Background: a pulley runs under coolant at the bottom of an oil skimmer. It is fixed to its axle, and the axle turns in two bronze bushes.

Requirements, from the pulley's mid-width:
- the pulley is 94 mm wide, with a 10 mm H7 bore and one M6 set screw at the middle;
- the bushes have 10 mm H7 bores, from 47.8 to 55 mm on each side, then a wider mouth to 58 mm;
- pulley and axle may float 0.8 mm each way;
- the set screw must fix the axle lengthwise as well as in rotation;
- the axle is pushed in from one side through both bushes;
- the tank opening leaves 65 mm on each side;
- the belt loads the pulley with up to 107 N, at 31 to 36 rpm.

Make 300 a year.

Strength decides nothing here. Each bush carries 54 N only about 4.4 mm from the pulley's end, which bends a 10 mm axle by under 3 MPa. The bores and the need to assemble it set the shape.

The axle is turned from 304 and ground to 9.92 mm over its whole length. The 0.08 mm of running play comes off the axle, so both bores can be reamed to a standard size. One diameter throughout lets it pass through both bushes.

At 121 mm long it stands 2.5 mm out of each bush, and fills the bearing length at either end of its float. In the middle a flat is milled 4 mm from the centre. It is 6.5 mm long, so its shoulders hold the 6 mm screw lengthwise. Both ends have 0.5 mm chamfers for entry.

CAD program (FreeCAD, mm):

```python
"""Axle."""

import FreeCAD as App
import Part
from FreeCAD import Vector

EDGE = 0.5
AXLE_D, AXLE_L = 10, 121
AXLE_PLAY, FLAT_L, FLAT_Z = 0.08, 6.5, 4

axle = Part.makeCylinder((AXLE_D - AXLE_PLAY) / 2, AXLE_L, Vector(0, 0, -AXLE_L / 2))
axle = axle.makeChamfer(EDGE, [e for e in axle.Edges if isinstance(e.Curve, Part.Circle)])

# the set screw sits between the flat's shoulders
flat = Part.makeBox(AXLE_D, AXLE_D, FLAT_L, Vector(-AXLE_D / 2, -FLAT_Z - AXLE_D, -FLAT_L / 2))
axle = axle.cut(flat)

result = axle
Part.show(result)
```
